- Holds a joint motor's stator, rear bearing and driver board, and takes the rear bracket.
- Datum: the stop face in the body tube, positive rearward; angles from the power socket.
- Tube: 43 mm bore, 41.6 mm at the stop; M2.5 radial screws at +2, 135° and 315°.
- Stator: 16 mm bore with a flat 7.5 mm from the axis at 0°, −11.7 to −1.9.
- Bearing: 9 mm, −4.9 to −0.9, sprung over 0.5 mm behind. It enters from the front with the rotor, whose magnets end at −1.8.
- Board: underside +6.5, M2 at 17.2 mm radius, ±29° and ±110°.
- Power socket: under the board at 0°, 9.9 mm wide, 12 to 21 mm from the axis, down to +1.5.
- Cover and bracket: seat +10, on 38.5 mm; M3 at 45° and every 90°, M2 at 61°, 151°, 209° and 299°.
- Lead towers: 4.6 mm wide, 17.5 mm radius, at 90°, 270° and 170–190°.
- Sensor-gear pin: 2.03 mm, 10.2 mm radius, 225°.
- Sensor hub: 5.2 mm, turning on the axis.
- 6 N m, 200 N pull, up to 14 W of heat; 20,000 yearly.

So many supports at different heights, plus heat to lead away, call for a die casting in A380. Its seats are turned afterwards, then the holes drilled and tapped.

- A 1.3 mm wall with a 42.9 mm rim meets the tube's stop and is bonded there, which also carries heat.
- The 15.96 mm boss fits the stator with room for glue. Its flat takes the stator's torque, and a 17.6 mm shoulder sets its place.
- The bearing bore is 9.02 mm, so the outer ring slides under its spring. It runs the full boss: the bearing enters 0.9 mm before the magnets reach the stator and start to pull sideways.
- Four lugs reach the seat at +10, each with one M3 and one M2 thread. Two of the 5 mm board standoffs grow out of lugs.
- Posts have 2° of draft and 0.5 mm root fillets.
- Windows 5.6 mm wide clear the lead towers by 0.5 mm. A 7.4 mm centre hole clears the sensor hub.

CAD program (FreeCAD, mm):

```python
"""Motor base. The rear bearing's bore runs the whole boss, so it centres the rotor before the magnets reach the stator.

The part is built with z = 0 on the tube's stop face and +X toward the power socket. A name in _Z is a depth behind the
actuator's front mounting face, which lies BASE_Z ahead of that stop face.
"""

import FreeCAD as App
import Part
from FreeCAD import Vector
from math import copysign, cos, radians, sin, tan

BODY_D = 46
LEAD_IN = 0.3
GLUE_GAP = 0.04
SEAT_PLAY = 0.02
PITCH = {2: 0.4, 2.5: 0.45, 3: 0.5, 4: 0.7}  # ISO metric coarse
DRILL_POINT, JIG_DRILL_POINT = 140, 118
REAR_D = 9
REAR_W = 4
REAR_BEARING_Z = 27.1
REAR_SEAT_BORE = REAR_D + SEAT_PLAY
WAVE_GAP = 0.5
MODULE = 0.4
SMALL_M = 2
STATOR_BORE = 16
STATOR_FLAT = 7.5
STACK_Z, LAMINATIONS, LAMINATION_T = 20.3, 28, 0.35
STACK_L = LAMINATIONS * LAMINATION_T
PHASE_ANGLES = (90, 180, 270)
THERMISTOR_ANGLES = (170, 190)
TOWER_R = 17.5
SHELL_BORE = 43
REAR_M = 2.5
REAR_Z = 34
REAR_ANGLE = 135
REAR_ANGLES = (REAR_ANGLE, REAR_ANGLE + 180)
BASE_Z, BASE_PLAY, WALL_T, DRAFT = 32, 0.1, 1.3, 2
BOSS_SHOULDER_D, BASE_HOLE, TOWER_WINDOW_D = 17.6, 7.4, 5.6
LUGS, LUG_R, LUG_W, LUG_SPAN, LUG_END_Z, LUG_CHAMFER = 4, 19.5, 6.2, 5.4, 42, 0.3
BACK_M, BACK_PCD, BACK_THREAD, BACK_DRILL = 3, 38.5, 4.6, 5.4
LUG_HOLE_ANGLE = 8  # rear mounting thread to one side of a lug, cover screw to the side away from the power socket
SMALL_THREAD, SMALL_DRILL = 4.8, 5.5
REAR_THREAD, REAR_DRILL, REAR_BOSS_D, REAR_BOSS_R, REAR_BOSS_END_Z = 5, 5.7, 4.6, 16.5, 36.1
STANDOFF_D, STANDOFF_R, STANDOFF_THREAD, STANDOFF_DRILL = 5, 17.2, 4.4, 5.05
STANDOFF_ANGLES = (29, -29, 110, -110)  # the first two flank the power socket
PINION_TEETH = 24
IDLER_TEETH = 27
IDLER_ANGLE = 225
IDLER_R = MODULE * (PINION_TEETH + IDLER_TEETH) / 2
IDLER_SHANK_D = 2
BOARD_Z = 38.5
CAST_FILLET = 0.5


def polar(radius, angle):
    return radius * cos(radians(angle)), radius * sin(radians(angle))


def spaced(count, first=0):
    return [first + k * 360 / count for k in range(count)]


def radial(angle, radius, z):
    """A place on a cylinder, with its Z pointing outward."""
    outward = Vector(*polar(1, angle), 0)
    return App.Placement(Vector(*polar(radius, angle), z), App.Rotation(Vector(0, 0, 1), outward))


BACK_ANGLES = spaced(LUGS, REAR_ANGLE - 180)
LUG_ANGLES = [a + copysign(LUG_HOLE_ANGLE, sin(radians(a))) for a in BACK_ANGLES]
BACK_POINTS = [polar(BACK_PCD / 2, a) for a in BACK_ANGLES]
COVER_POINTS = [polar(BACK_PCD / 2, 2 * lug - a) for lug, a in zip(LUG_ANGLES, BACK_ANGLES)]
STANDOFF_POINTS = [polar(STANDOFF_R, a) for a in STANDOFF_ANGLES]
IDLER_POINT = polar(IDLER_R, IDLER_ANGLE)


def turned(*corners):
    """A solid turned about Z, from the corners of its half section given as (diameter, z)."""
    points = [Vector(d / 2, 0, z) for d, z in corners]
    section = Part.Face(Part.makePolygon(points + points[:1]))
    return section.revolve(Vector(0, 0, 0), Vector(0, 0, 1), 360)


def tapped_hole(m, thread, drilled, drill_point=DRILL_POINT, mouth=0.1):
    """A blind tapped hole from z = 0 down, with its chamfered mouth and the drill's point."""
    core = m - PITCH[m]
    point = core / 2 * tan(radians(90 - drill_point / 2))
    return turned((0, 0), (m + 2 * mouth, 0), (m, -mouth), (m, -thread), (core, -thread),
                  (core, -drilled), (0, -drilled - point))


def tower_windows(width):
    """Two round towers, and a long one for the middle phase and the thermistor."""
    first, last = THERMISTOR_ANGLES
    middle = (first + last) / 2
    windows = [Part.makeCylinder(width / 2, WALL_T, Vector(*polar(TOWER_R, a), 0))
               for a in PHASE_ANGLES if not first < a < last]

    inner, outer = TOWER_R - width / 2, TOWER_R + width / 2
    inner_first, inner_middle, inner_last = [Vector(*polar(inner, a), 0) for a in (first, middle, last)]
    outer_first, outer_middle, outer_last = [Vector(*polar(outer, a), 0) for a in (first, middle, last)]
    first_tip = Vector(*polar(TOWER_R, first), 0) + Vector(*polar(width / 2, first - 90), 0)
    last_tip = Vector(*polar(TOWER_R, last), 0) + Vector(*polar(width / 2, last + 90), 0)
    outline = Part.Wire([
        Part.Arc(outer_first, outer_middle, outer_last).toShape(),
        Part.Arc(outer_last, last_tip, inner_last).toShape(),
        Part.Arc(inner_last, inner_middle, inner_first).toShape(),
        Part.Arc(inner_first, first_tip, outer_first).toShape(),
    ])
    windows.append(Part.Face(outline).extrude(Vector(0, 0, WALL_T)))
    return windows


def slot_outline(start, end, width, z):
    """A slot's outline at z, from the centres of its two round ends."""
    a, b = Vector(*start, z), Vector(*end, z)
    along = (b - a).normalize() * (width / 2)
    side = Vector(-along.y, along.x, 0)
    return Part.Wire([
        Part.LineSegment(a - side, b - side).toShape(),
        Part.Arc(b - side, b + along, b + side).toShape(),
        Part.LineSegment(b + side, a + side).toShape(),
        Part.Arc(a + side, a - along, a - side).toShape(),
    ])


def slot_post(start, end, width, top):
    top_width = width - 2 * (top - WALL_T) * tan(radians(DRAFT))
    return Part.makeLoft([slot_outline(start, end, width, WALL_T),
                          slot_outline(start, end, top_width, top)], True, True)


def round_post(centre, width, top):
    height = top - WALL_T
    return Part.makeCone(width / 2, width / 2 - height * tan(radians(DRAFT)), height, Vector(*centre, WALL_T))


def lug_post(angle, width, top):
    x, y = polar(LUG_R, angle)
    dx, dy = polar(LUG_SPAN / 2, angle + 90)
    return slot_post((x - dx, y - dy), (x + dx, y + dy), width, top)


def cast_post(post):
    """A drafted post on the base's wall, with its root fillet."""
    cast = Part.makeCylinder(BODY_D / 2 + 2, WALL_T).fuse(post)
    root = [e for e in cast.Edges if abs(e.CenterOfMass.z - WALL_T) < 1e-4 and e.Length < BODY_D]
    return cast.makeFillet(CAST_FILLET, root)


def base_wall(top):
    """The base's wall with its lugs, standoffs and screw bosses, before the rim is turned."""
    board, boss_end = BOARD_Z - BASE_Z, REAR_BOSS_END_Z - BASE_Z
    posts = [lug_post(a, LUG_W, top) for a in LUG_ANGLES]
    for standoff, lug in zip(STANDOFF_POINTS, (BACK_POINTS[1], BACK_POINTS[0])):  # the first two grow out of their lugs
        posts.append(slot_post(lug, standoff, STANDOFF_D, board))
    posts += [round_post(p, STANDOFF_D, board) for p in STANDOFF_POINTS[2:]]
    posts += [round_post(polar(REAR_BOSS_R, a), REAR_BOSS_D, boss_end) for a in REAR_ANGLES]

    wall = cast_post(posts[0])
    for post in posts[1:]:
        wall = wall.fuse(cast_post(post)).removeSplitter()
    return wall


rim, boss = SHELL_BORE - BASE_PLAY, STATOR_BORE - GLUE_GAP
nose, shoulder = STACK_Z - BASE_Z, STACK_Z + STACK_L - BASE_Z
floor = REAR_BEARING_Z + REAR_W + WAVE_GAP - BASE_Z
top, board = LUG_END_Z - BASE_Z, BOARD_Z - BASE_Z

base = base_wall(top).common(
    turned((BASE_HOLE, 0), (rim - 2 * LEAD_IN, 0), (rim, LEAD_IN), (rim, top - LUG_CHAMFER), (rim - 2 * LUG_CHAMFER, top),
           (BASE_HOLE, top)))
base = base.fuse(
    turned((BASE_HOLE, 0), (BOSS_SHOULDER_D, 0), (BOSS_SHOULDER_D, shoulder), (boss, shoulder),
           (boss, nose + LEAD_IN), (boss - 2 * LEAD_IN, nose),
           (REAR_SEAT_BORE + 2 * LEAD_IN, nose), (REAR_SEAT_BORE, nose + LEAD_IN),
           (REAR_SEAT_BORE, floor), (BASE_HOLE, floor))).removeSplitter()

cuts = tower_windows(TOWER_WINDOW_D)
cuts.append(Part.makeBox(2, STATOR_BORE, STACK_L,
                         Vector(STATOR_FLAT - GLUE_GAP / 2, -STATOR_BORE / 2, nose)))  # the flat takes the stator's torque
for x, y in BACK_POINTS:
    cuts.append(tapped_hole(BACK_M, BACK_THREAD, BACK_DRILL).translated(Vector(x, y, top)))
for x, y in COVER_POINTS:
    cuts.append(tapped_hole(SMALL_M, SMALL_THREAD, SMALL_DRILL).translated(Vector(x, y, top)))
for x, y in STANDOFF_POINTS:
    cuts.append(tapped_hole(SMALL_M, STANDOFF_THREAD, STANDOFF_DRILL).translated(Vector(x, y, board)))
for a in REAR_ANGLES:
    hole = tapped_hole(REAR_M, REAR_THREAD, REAR_DRILL, JIG_DRILL_POINT)
    cuts.append(hole.transformed(radial(a, rim / 2, REAR_Z - BASE_Z).toMatrix()))
cuts.append(Part.makeCylinder(IDLER_SHANK_D / 2, 2 * WALL_T, Vector(*IDLER_POINT, -WALL_T / 2)))
for cut in cuts:
    base = base.cut(cut)

result = base
Part.show(result)
```
